Right wall of a small walking robot's torso; it carries the arm. 100 a year, indoors.

Datum: midline, floor; x to the right, y rearward, z up (mm).

- Shoulder drive's flange meets the outer face, x 52.5, at y 7, z 306: hub 10 diameter, 2 high; M2 threads on a 16 circle.
- Top plate's underside: z 322.5, 2.2 holes at (44, −9), (44, 22). Pelvis plate's top: z 219, holes at (44, −29.5), (44, 34).
- Chest cover's lugs lie inside; screws at y −29.5, z 227 and 309.
- Battery sleeve: a finger must reach its end, y 6 to 24, z 221 to 273. Its 5 × 8 tenon at y 23.1, z 283.5 pushes fore and aft.
- Leg leads, 6 thick, leave at y −23, z 238.
- Rear plate, y 44 to 45.5, has a notch at z 282 to 298, edge at x 50.7.
- Loads: 0.3 N·m from the outstretched arm, 2.8 N·m shoulder torque, sideways falls.

The plate joins top and pelvis and leaves a large opening between them. I cut it from 1.52 mm 5052 sheet and fold three flanges inward, one at the top and two at the foot. Press-in nuts in the flanges take the screws.

If the 44 mm top fold took the whole 0.3 N·m, it would see 300 / (44 × 1.52² / 6) = 18 MPa, far below yield.

The window runs from y −25 to 28. Its edge is 277 high over the battery sleeve and 282 further forward. A 2.5 mm scallop in the front edge gives the leg leads room.

The tenon's slot is 5.4 × 9.5, close fore and aft and loose in height. Only 1.75 mm of metal is left under it, which is acceptable because the tenon doesn't press downward.

A tongue on the rear edge enters the rear plate's notch with 0.3 mm to spare, so a sideways knock passes into that plate. The strength in a fall is to be tested.

CAD program (OpenSCAD, mm):

```openscad
// Right side plate. Here x runs to the robot's left, so the finished plate lies at negative x.

$fn = 96;
eps = 0.01;

TOP_Z = 324;  // top of the torso
SIDE_X = 52.5;  // outside of the side plates
SHOULDER_Y = 7;
SHOULDER_Z = 306;
ANKLE_Z = 26;
SHANK = 80;
THIGH = 80;
KNEE_Z = ANKLE_Z + SHANK;
HIP_Z = KNEE_Z + THIGH;
T = 1.52;  // bracket sheet
R = T;  // inside bend radius
RELIEF = 1.6;
M2_CLEAR = 2.2;
NUT_HOLE = 3;
SERVO_W = 20;
HORN_UP = 5;
HUB_R = 5;
HORN_PCR = 8;
STACK = SERVO_W / 2;  // half the drop from the hip's pitch axis to its roll axis
YOKE_UP = 46.5;  // roll axis to the hip yoke's web
PELVIS_Z = HIP_Z - 2 * STACK + YOKE_UP + T + HORN_UP;  // top of the pelvis plate
FRONT_Y = -34;
REAR_Y = 44;
FLANGE_X = 40.5;
// in the side plates, lower over the battery
WINDOW_FRONT = -25;
WINDOW_REAR = 28;
WINDOW_TOP = 282;
WINDOW_LINTEL = 277;
TOP_FLANGE = [-16, 28];
BRACE_Z = 290;
BRACE_H = 14;
SIDE_TOP_SCREWS = [[44, -9], [44, 22]];
SIDE_FOOT_SCREWS = [[44, -29.5], [44, 34]];
CHEST_SCREWS = [[-29.5, 227], [-29.5, 309]];
HIP_TIE = [44, 238];
HIP_SCALLOP = 2.5;
BATTERY = [78, 18, 52];
BATTERY_Y = 15;
TRAY_WALL = 1.3;
TRAY_PLAY = 0.3;
TENON_T = 5;
TENON_H = 8;
TENON_Z = 283.5;
TENON_Y = BATTERY_Y + BATTERY[1] / 2 + TRAY_PLAY + TRAY_WALL - TENON_T / 2;

function unit(v) = v / norm(v);
function xy(c) = [c[0], c[1]];

// Points of an arc of radius r that rounds corner p between a and b.
function rounded(a, p, b, r) =
    let (
        u = unit(a - p),
        v = unit(b - p),
        half = acos(u * v) / 2,
        centre = p + unit(u + v) * r / sin(half),
        from = p + u * r / tan(half) - centre,
        start = atan2(from[1], from[0]),
        sweep = (cross(u, v) < 0 ? 1 : -1) * (180 - 2 * half),
        steps = ceil(abs(sweep) * $fn / 360)
    )
    [for (i = [0 : steps]) centre + r * [cos(start + sweep * i / steps), sin(start + sweep * i / steps)]];

// A closed outline; a third number rounds its corner.
module outline(corners) {
    n = len(corners);
    polygon([
        for (i = [0 : n - 1])
            let (c = corners[i])
            each (len(c) > 2
                ? rounded(xy(corners[(i + n - 1) % n]), xy(c), xy(corners[(i + 1) % n]), c[2])
                : [c])
    ]);
}

module holes(centres, diameter) {
    for (c = centres)
        translate(c) circle(d = diameter);
}

// A right-angle bend, inside radius t, from y = a to y = b, between the web and a flange whose inside is at z.
module bend(x, a, b, z, up, t = T) {
    translate([x - t, b, z - up * t])
        mirror([0, 0, up < 0 ? 1 : 0])
            rotate([90, 0, 0])
                linear_extrude(b - a)
                    polygon(concat(
                        [[-eps, 2 * t]],
                        [for (i = [24 : -1 : 0]) 2 * t * [cos(i * 3.75), sin(i * 3.75)]],
                        [[2 * t, -eps], [t, -eps]],
                        [for (i = [0 : 24]) t * [cos(i * 3.75), sin(i * 3.75)]],
                        [[-eps, t]]
                    ));
}

// A pilot hole for a horn's hub, with screw holes round it.
module horn_seat(centre, count = 4) {
    translate(centre) {
        circle(HUB_R + 0.15);
        for (i = [0 : count - 1])
            rotate(45 + i * 360 / count)
                translate([HORN_PCR, 0]) circle(d = M2_CLEAR);
    }
}

module left_side_plate() {
    inner = SIDE_X - T;
    floor_z = PELVIS_Z + T;
    roof = TOP_Z - 2 * T;
    low = floor_z + R;
    high = roof - R;
    rim = TOP_Z - 2;
    heel = REAR_Y - 4;
    y0 = TOP_FLANGE[0];
    y1 = TOP_FLANGE[1];
    rear = REAR_Y - 0.2;
    z0 = BRACE_Z - BRACE_H / 2;
    z1 = BRACE_Z + BRACE_H / 2;
    scallop = [for (s = [[0, -8], [HIP_SCALLOP, -5], [HIP_SCALLOP, 3], [0, 7]])
        [WINDOW_FRONT - s[0], HIP_TIE[1] + s[1], 3]];
    lintel = [[0, WINDOW_TOP, 6], [10, WINDOW_LINTEL, 6], [WINDOW_REAR, WINDOW_LINTEL, 5]];
    tongue = [[rear, z0], [rear + T, z0 + 0.5, 0.5], [rear + T, z1 - 0.5, 0.5], [rear, z1]];

    translate([inner, 0, 0])
        rotate([90, 0, 90])
            linear_extrude(T)
                difference() {
                    outline(concat(
                        [[FRONT_Y, low], [WINDOW_FRONT, low]],
                        scallop,
                        [[WINDOW_FRONT, WINDOW_TOP, 6]],
                        lintel,
                        [[WINDOW_REAR, low], [heel, low], [heel, low + 2], [rear, low + 6, 2]],
                        tongue,
                        [[rear, rim, 2],
                         [y1 + RELIEF, rim, 1], [y1 + RELIEF, high - RELIEF, 0.7], [y1, high - RELIEF, 0.7], [y1, high],
                         [y0, high], [y0, high - RELIEF, 0.7], [y0 - RELIEF, high - RELIEF, 0.7], [y0 - RELIEF, rim, 1],
                         [FRONT_Y, rim, 2]]
                    ));
                    horn_seat([SHOULDER_Y, SHOULDER_Z]);
                    holes(CHEST_SCREWS, M2_CLEAR);
                    translate([TENON_Y, TENON_Z])
                        offset(r = 0.8)
                            square([TENON_T + 0.4 - 1.6, TENON_H + 1.5 - 1.6], center = true);
                }

    for (f = [[roof, 1, y0, y1, SIDE_TOP_SCREWS],
              [floor_z, -1, FRONT_Y, WINDOW_FRONT, [SIDE_FOOT_SCREWS[0]]],
              [floor_z, -1, WINDOW_REAR, heel, [SIDE_FOOT_SCREWS[1]]]]) {
        z = f[0];
        up = f[1];
        a = f[2];
        b = f[3];
        translate([0, 0, up > 0 ? z : z - T])
            linear_extrude(T)
                difference() {
                    outline([[inner - R, a], [inner - R, b], [FLANGE_X, b, 2], [FLANGE_X, a, 2]]);
                    holes(f[4], NUT_HOLE);
                }
        bend(inner, a, b, z, up);
    }
}

mirror([1, 0, 0]) left_side_plate();
```
